Each pole of a 480 V socket needs a contact that carries 60 A from a clamped wire to a plug's pin, warming by no more than 30 K.

- The pin is 8 mm thick and enters up to 48 mm past the contact's mouth.
- A nylon carrier bears on a shoulder 54 mm behind the mouth; its socket is 12.5 mm across at the tip.
- Behind the shoulder, a cup 17.5 mm across and 27.25 mm deep holds the rear. A pad on its floor, 3 mm long with its face 7.25 mm from the axis, must stop it turning. The clamping screw is reached through the cup's side, 8 mm from the contact's rear end and a quarter turn clockwise from the pad, seen from the mouth.
- A separate split spring band, 8 mm wide, 0.5 mm thick and 11 mm inside, supplies the grip near the mouth.
- Wire: 13 to 21 mm² stranded, stripped 25 mm, clamped by an M6 screw at 2.5 N m through a 1 mm plate.
- 5,000 matings, up to 95 °C.
- 80,000 a year.

One piece from wire to pin leaves no joint to heat, and free-cutting brass bar suits turning, drilling, milling and sawing at this number.

The nose is 11.5 mm thick with an 8.1 mm bore, 49 mm deep. Two parallel cuts, 42 mm long, make four fingers. What is left is 45.6 mm², or 1.3 A/mm². The band sits in a groove 0.25 mm deep, and a cone at the tip starts it on. Its gap leaves two fingers with most of the force; if they carry all the current, the density behind the groove is 2.1 A/mm², which the heating test must clear.

The rear is 17 mm thick. Its wire box, 7.5 x 9.4 mm and 25 mm deep, has straight sides that keep the strands under the plate. It lies 1.8 mm off centre, away from the screw, which leaves the M6 thread at least 5 mm of brass. About 5.5 mm of solid metal separates box and bore. A flat 1.5 mm deep meets the pad.

The part in build123d (millimetres):

```python
"""Power sleeve. z = 0 is the shoulder, the mouth is at z = 54, and the screw enters from +x."""

from collections import namedtuple
from math import radians, tan
from build123d import *

PLAY = 0.25
BORE_PLAY, SLIT_W, MOUTH, LAND, EDGE, FLAT, FLAT_L = 0.1, 0.8, 0.5, 0.2, 0.3, 1.5, 3
BOX_H, BOX_CORNER, WIRE_ENTRY = 9.4, 2.5, 0.8
STIRRUP_W = 8
Sleeve = namedtuple("Sleeve", "pin d nose depth slit cuts body tail pocket offset strip screw pitch screw_l screw_at hood key_slot curl")
POWER = Sleeve(pin=8, d=11.5, nose=54, depth=49, slit=42, cuts=(2.8, -2.8), body=17, tail=27, pocket=7.5, offset=1.8, strip=25,
               screw=6, pitch=1, screw_l=14, screw_at=8, hood=STIRRUP_W + 2 * PLAY, key_slot=4.5, curl=20)
PILOT = Sleeve(pin=6, d=8.5, nose=23, depth=40, slit=38, cuts=(2, -2), body=9, tail=70, pocket=3.2, offset=1.2, strip=10,
               screw=3, pitch=0.5, screw_l=8, screw_at=5, hood=3.5, key_slot=2.4, curl=12)
BAND_W = 8
BAND_AT = 2.5
GROOVE = 0.25
NOSE_CONE = 2
UP, DOWN = (Align.CENTER, Align.CENTER, Align.MIN), (Align.CENTER, Align.CENTER, Align.MAX)


def turned(outline):
    """An outline of (radius, z), revolved about the axis."""
    with BuildPart() as body:
        with BuildSketch(Plane.XZ):
            Polygon(*outline, align=None)
        revolve(axis=Axis.Z)
    return body.part


def wire_box(s):
    """Its straight sides keep the strands under the plate all the way down."""
    with BuildPart() as box:
        with BuildSketch():
            RectangleRounded(BOX_H, s.pocket, BOX_CORNER)
        extrude(amount=-s.strip)
        with BuildSketch():
            RectangleRounded(BOX_H + 2 * WIRE_ENTRY, s.pocket + 2 * WIRE_ENTRY, BOX_CORNER + WIRE_ENTRY)
        extrude(amount=-2 * WIRE_ENTRY, taper=45)
    return box.part


def key_flat(s, z, play=0):
    """The block cut away for the flat on the sleeve's end, which meets the cup's pad."""
    with BuildPart() as block, Locations((0, s.body / 2 - FLAT + play, z)):
        Box(s.body, 2 * FLAT, FLAT_L, align=(Align.CENTER, Align.MIN, Align.MIN))
    return block.part


def drilled(d, depth, mouth):
    """A countersunk blind hole that ends in a 140 degree point."""
    r = d / 2
    return turned([(0, 0), (r + mouth, 0), (r, -mouth), (r, -depth), (0, -depth - r * tan(radians(20)))])


s = POWER

r, body, bore = s.d / 2, s.body / 2, s.pin + BORE_PLAY
with BuildPart() as sleeve:
    add(turned([(0, -s.tail), (body, -s.tail), (body, 0), (r, 0), (r, s.nose - NOSE_CONE),
                (bore / 2 + MOUTH + LAND, s.nose), (0, s.nose)]))
    chamfer(sleeve.edges().filter_by(GeomType.CIRCLE).sort_by(Axis.Z)[0], EDGE)
    with BuildSketch(Plane.XY.offset(s.nose - BAND_AT)):
        Circle(body)
        Circle(r - GROOVE, mode=Mode.SUBTRACT)
    extrude(amount=-BAND_W - PLAY, mode=Mode.SUBTRACT)
    with Locations((0, 0, s.nose)):
        add(drilled(bore, s.depth, MOUTH), mode=Mode.SUBTRACT)
        with Locations(*[(x, 0) for x in s.cuts]):
            Box(SLIT_W, 2 * s.body, s.slit, align=DOWN, mode=Mode.SUBTRACT)
    add(key_flat(s, -s.tail), mode=Mode.SUBTRACT)
    with Locations(Pos(-s.offset, 0, -s.tail) * Rot(180, 0, 0)):
        add(drilled(s.pocket, s.strip, WIRE_ENTRY) if s is PILOT else wire_box(s), mode=Mode.SUBTRACT)
    with Locations(Pos(-s.offset, 0, s.screw_at - s.tail) * Rot(0, 90, 0)):
        Cylinder(s.screw / 2, s.body, align=UP, mode=Mode.SUBTRACT)

result = sleeve.part
```
